The carriage rides on two guide rods, is driven by a lead screw, and carries the two wings on which a wafer cassette stands.

Datum: the screw's axis and the wings' underside; y to the rear.

- Rods at x ±17.5, y 13, with ball bushes 21 x 57. A 1.2 mm keeper plate engages the bushes' upper grooves and has M3 screws at x ±4, y 21.
- Acetal nut: head 19 x 12 below, thread M16 x 1, 14 long.
- Each wing: M4 at x ±49.5, y -0.5 and 14.5; 3 mm dowels at y -8 and 22.
- Sensor flag on the front, y -12: M3 at x 27.5 and 38, 11 below the datum.
- End blocks 229 apart; at least 161 mm of travel between adjustable stops. The lower block has a well 3 deep at x -25, y -5.
- Load 85 N, 380 N at stall; tilting moment up to 36 N·m.
- 200 a year.

Travel and bush length pull against each other. A body 51 mm high leaves 178 mm between the end blocks. Stop screws standing out 7.5 at each end, the lower one sinking 3 into its well, leave 166. The bushes stand 6.8 mm out of the top, just inside the upper stop.

I mill it from 6061-T6, so that the bores, nut seat and wing face keep their places in one block. The bushes are pressed in from above onto a 0.8 mm lip, in bores 0.01 under size. At 36 N·m each takes 18 N·m, a couple of about 470 N over two thirds of its length.

The nut screws in from below, so the weight rests on its head and not on the M16 thread. An M5 set screw from the rear, between the bushes, keeps it from winding out.

Ears widen the top 15 mm to 112 overall, under the wings' screws and dowels. The thinnest wall, between nut seat and bush bores, is 1.3 mm and needs care in milling.

CAD program (FreeCAD, mm):

```python
"""Carriage. Its underside is z = 0: the wings' underside lies at z 51, and the screw's axis at x 0, y 45.
CARRIAGE_Z and LIFT_FLAG_Z are heights in the whole machine."""

import FreeCAD as App
import Part
from FreeCAD import Vector

UP = Vector(0, 0, 1)
DOWN = Vector(0, 0, -1)
FRONT = Vector(0, -1, 0)
REAR = Vector(0, 1, 0)
SIDES = (-1, 1)


def both_sides(*points):
    return [(side * x, *rest) for side in SIDES for x, *rest in points]


PITCH = {2.5: 0.45, 3: 0.5, 4: 0.7, 5: 0.8, 6: 1, 8: 1.25, 12: 1.75}
FINE_PITCH = 1
REAM_STOCK = 0.2
DOWEL_FIT = 0.02
SCREW_Y = 45
SCREW_D = 10
GUIDE_X = 17.5
GUIDE_Y = 58
GUIDES = both_sides((GUIDE_X, GUIDE_Y))
LIFT_FLAG_Z = 441.5
LIFT_FLAG_SCREWS = [(27.5, LIFT_FLAG_Z), (38, LIFT_FLAG_Z)]
CARRIAGE_Z, CARRIAGE_H, CARRIAGE_HALF, CARRIAGE_Y = 401.5, 51, 52.5, (33, 71)
EAR_HALF, EAR_H = 56, 15
BUSH_D = 21
BUSH_LIP = 0.8
BUSH_LIP_D = 18
BUSH_FIT = 0.01
KEEPER_SCREWS = both_sides((4, 66))
NUT_THREAD_D, NUT_THREAD_L, NUT_HEAD_D, NUT_HEAD_L = 16, 14, 19, 12
NUT_SEAT_D, SCREW_PASSAGE, NUT_LOCK_RISE = NUT_HEAD_D + 1, SCREW_D + 2, 7
DOWN_STOP = (-25, 40)
UP_STOP = (-17, 38.5)
WING_SCREWS, WING_PINS = ([(49.5, y) for y in ys] for ys in ((44.5, 59.5), (37, 67)))
WING_PIN_D = 3
WING_PIN_L = 12


def level(points, z):
    return [(x, y, z) for x, y in points]


def block(xs, ys, zs):
    return Part.makeBox(xs[1] - xs[0], ys[1] - ys[0], zs[1] - zs[0], Vector(xs[0], ys[0], zs[0]))


def about(size, middle=0):
    return middle - size / 2, middle + size / 2


def holes(points, way, d, depth):
    """Tools for holes in a face; way points out of the face."""
    return [Part.makeCylinder(d / 2, depth, Vector(*at), way * -1) for at in points]


def drilled(points, way, d, depth):
    """Blind holes that end in the drill's point."""
    tips = [Part.makeCone(d / 2, 0, 0.3 * d, Vector(*at) - way * depth, way * -1) for at in points]
    return holes(points, way, d, depth) + tips


def tapped(points, way, d, depth, further=3):
    """Blind threads; the tap drill goes some pitches further."""
    return drilled(points, way, d - PITCH[d], depth + further * PITCH[d]) + holes(points, way, d, depth)


def reamed(points, way, d, depth):
    """Blind fitting holes; the drill goes further than the reamer."""
    return drilled(points, way, round(d - REAM_STOCK, 1), depth + 0.6) + holes(points, way, d, depth)


carriage = block(about(2 * CARRIAGE_HALF), CARRIAGE_Y, (0, CARRIAGE_H))
ears = block(about(2 * EAR_HALF), CARRIAGE_Y, (CARRIAGE_H - EAR_H, CARRIAGE_H))
carriage = carriage.fuse(ears).removeSplitter()
carriage = carriage.cut(holes(level(GUIDES, CARRIAGE_H), UP, BUSH_LIP_D, CARRIAGE_H))
carriage = carriage.cut(holes(level(GUIDES, CARRIAGE_H), UP, BUSH_D - BUSH_FIT, CARRIAGE_H - BUSH_LIP))
for d, depth in ((SCREW_PASSAGE, CARRIAGE_H), (NUT_THREAD_D, NUT_HEAD_L + NUT_THREAD_L + 2), (NUT_SEAT_D, NUT_HEAD_L)):
    carriage = carriage.cut(holes([(0, SCREW_Y, 0)], DOWN, d, depth))  # seat of the lead nut
carriage = carriage.cut(drilled([(0, SCREW_Y, 0)], DOWN, NUT_THREAD_D - FINE_PITCH, NUT_HEAD_L + NUT_THREAD_L + 5))
carriage = carriage.cut(holes([(0, CARRIAGE_Y[1], NUT_LOCK_RISE)], REAR, 5, CARRIAGE_Y[1] - SCREW_Y))  # its set screw keeps the nut from winding out
carriage = carriage.cut(tapped(level(both_sides(*WING_SCREWS), CARRIAGE_H), UP, 4, 10))
carriage = carriage.cut(reamed(level(both_sides(*WING_PINS), CARRIAGE_H), UP, WING_PIN_D - DOWEL_FIT, WING_PIN_L / 2 + 1))
carriage = carriage.cut(tapped(level(KEEPER_SCREWS, CARRIAGE_H), UP, 3, 8))
carriage = carriage.cut(tapped([(*UP_STOP, CARRIAGE_H)], UP, 3, 10))
carriage = carriage.cut(tapped([(*DOWN_STOP, 0)], DOWN, 3, 10))
carriage = carriage.cut(tapped([(x, CARRIAGE_Y[0], z - CARRIAGE_Z) for x, z in LIFT_FLAG_SCREWS], FRONT, 3, 6))

result = carriage
Part.show(result)
```
